- Brings the light of a small lamp board to three slits round the corner of a plastic hood, so that a tally shows from two sides.
- Datum: the inner end of the middle slit, on the hood's front face.
- Slits: about 3.6 mm high at the front, 10 mm apart. Each runs about 28 mm along the front to the corner, sinking 11° on the way, then about 7 mm back along the side. The front leans, so each slit lies about 2.5 mm further back than the one below.
- Hood wall: 2.5 mm.
- Lamp board: its face is 15.9 mm behind the datum. Leave at least 3 mm free in front of it.
- It goes in from inside the hood, and the light must look even and green.
- 200 a year, indoors, no load.

Three separate strips would be fiddly to fit, so one piece does all three slits: a block over the lamps with three fingers. It is printed in green translucent resin, which colours the light and needs no tool at 200 a year.

The fingers have to enter slits on two faces at once. Their ends are therefore mitred at 45°, and the piece slides in along the corner's diagonal. They have about 0.25 mm of play above and below, and stop 0.4 mm below the hood's surface, so they don't stand proud. At each slit's inner end the mitre leaves a wedge open, about 1 mm wide at the back of the wall and 3 mm at the finger's face. The light there comes from the block behind, so check on the first print that it looks even.

The block is 30 mm high, enough to back all three sloping fingers. It follows the inside of the wall with a 0.1 mm gap for glue. Its back is flat, 3.9 mm in front of the board, and is also the face it is printed on.

The part in CadQuery (millimetres):

```python
"""Rear light guide.

Drawn where it sits in the whole product: x points out of the hood's front, y toward the corner and z up.
The brief's datum lies at (299.5, 69, 307). The pod is the hood.
"""

import math
import cadquery as cq

DRAFT = 1.5
POD = [(200, 320, 103.5, 102), (252, 311, 102.5, 100.5), (305, 299, 104, 96), (358, 285, 108, 86)]  # (z, front corner x, half width at the root, at the front)
POD_ROOT_X = 250
POD_WALL = 2.5
POD_NOTCH_Z = 395.5
POD_NOTCH_R = 86
POD_HORN = 27
SLITS, SLIT_H, SLIT_Y, SLIT_LEAN = ((297, 293), (307, 291), (317, 289)), 3.6, 69, 11  # (z of the inner end, x of the outer end)
SLIT_RUN = (8.5, 27)  # nominal, along the pod's side and along its front; the slanted end leaves about 7 of the first at the surface
GUIDE_X = 287.5


def polar(radius, angle):
    return radius * math.cos(math.radians(angle)), radius * math.sin(math.radians(angle))


def pod_skin(wall=0):
    """The pod as a solid, closed at its back. With a wall, the room in it."""
    sections = []
    for z, x, root, front in POD:
        section = (
            cq.Sketch()
            .segment((x - wall, front - wall), (POD_ROOT_X, root - wall))
            .segment((POD_ROOT_X, root - wall), (POD_ROOT_X, wall - root))
            .segment((POD_ROOT_X, wall - root), (x - wall, wall - front))
            .arc((x - wall, wall - front), (x + 2 - wall, 0), (x - wall, front - wall))
            .assemble()
            .vertices(">X")
            .fillet(1.5)
            .reset()
        )
        sections.append(section.moved(cq.Location(cq.Vector(0, 0, z))))
    pod = cq.Workplane("XY").placeSketch(*sections).loft()

    # the round notch in its top, and the ends of the two horns beside it
    outlines = []
    for x in (POD_ROOT_X, POD[0][1]):
        more = wall + (x - POD[2][1]) * math.tan(math.radians(DRAFT))
        radius = POD_NOTCH_R + more
        drop, (far, low) = more / math.cos(math.radians(POD_HORN)), polar(150, -POD_HORN)
        # where the round meets the horn's end
        u, v = polar(radius, -POD_HORN - math.degrees(math.asin(more / radius)))
        outline = (
            cq.Workplane(cq.Plane((x, 0, POD_NOTCH_Z), (0, 1, 0), (1, 0, 0)))
            .moveTo(-far, low - drop)
            .lineTo(-u, v)
            .threePointArc((0, -radius), (u, v))
            .lineTo(far, low - drop)
            .lineTo(far, 100)
            .lineTo(-far, 100)
            .close()
        )
        outlines.append(outline.val())
    notch = cq.Workplane(obj=cq.Solid.makeLoft(outlines, True))
    return pod.cut(notch)


def fingers():
    """The fingers in the three light slits round one edge of the pod. These are mitred, and go in along the corner's diagonal."""
    (side_run, front_run), play = SLIT_RUN, 0.25
    corners = [
        (side_run - 8, -4.5),
        (side_run + 5, 8.5),
        (side_run + 5, front_run + 5),
        (5 + 2 * play, front_run + 5),
        (2 * play - 5, front_run - 5),
    ]
    wide = (SLIT_H + 0.4 - 2 * play) / 2
    narrow = wide - 20 * math.tan(math.radians(DRAFT))
    inner, outer = side_run - 14, side_run + 6
    taper = (
        cq.Workplane("XZ")
        .polyline([(inner, -narrow), (outer, -wide), (outer, wide), (inner, narrow)])
        .close()
        .extrude(50, both=True)
    )
    bar = (
        cq.Workplane("XY")
        .polyline(corners)
        .close()
        .extrude(SLIT_H, both=True)
        .intersect(taper)
        .rotate((0, 0, 0), (1, 0, 0), -SLIT_LEAN)
    )
    bars = cq.Workplane("XY")
    for z, x in SLITS:
        bars = bars.add(bar.translate((x, SLIT_Y, z)))
    return bars.combine()


def light_guide():
    """Three fingers that fill the slits, on a block over the lamps."""
    block = (
        cq.Workplane("XY", origin=(GUIDE_X, SLIT_Y + 15, SLITS[1][0] - 3))
        .box(30, 44, 30, centered=(False, True, True))
        .intersect(pod_skin(POD_WALL + 0.1))
    )
    front = (
        cq.Workplane("XY", origin=(GUIDE_X, SLIT_Y, SLITS[1][0]))
        .box(100, 200, 200, centered=(False, True, True))
    )
    return fingers().intersect(pod_skin(0.4)).intersect(front).union(block)


result = light_guide()
```
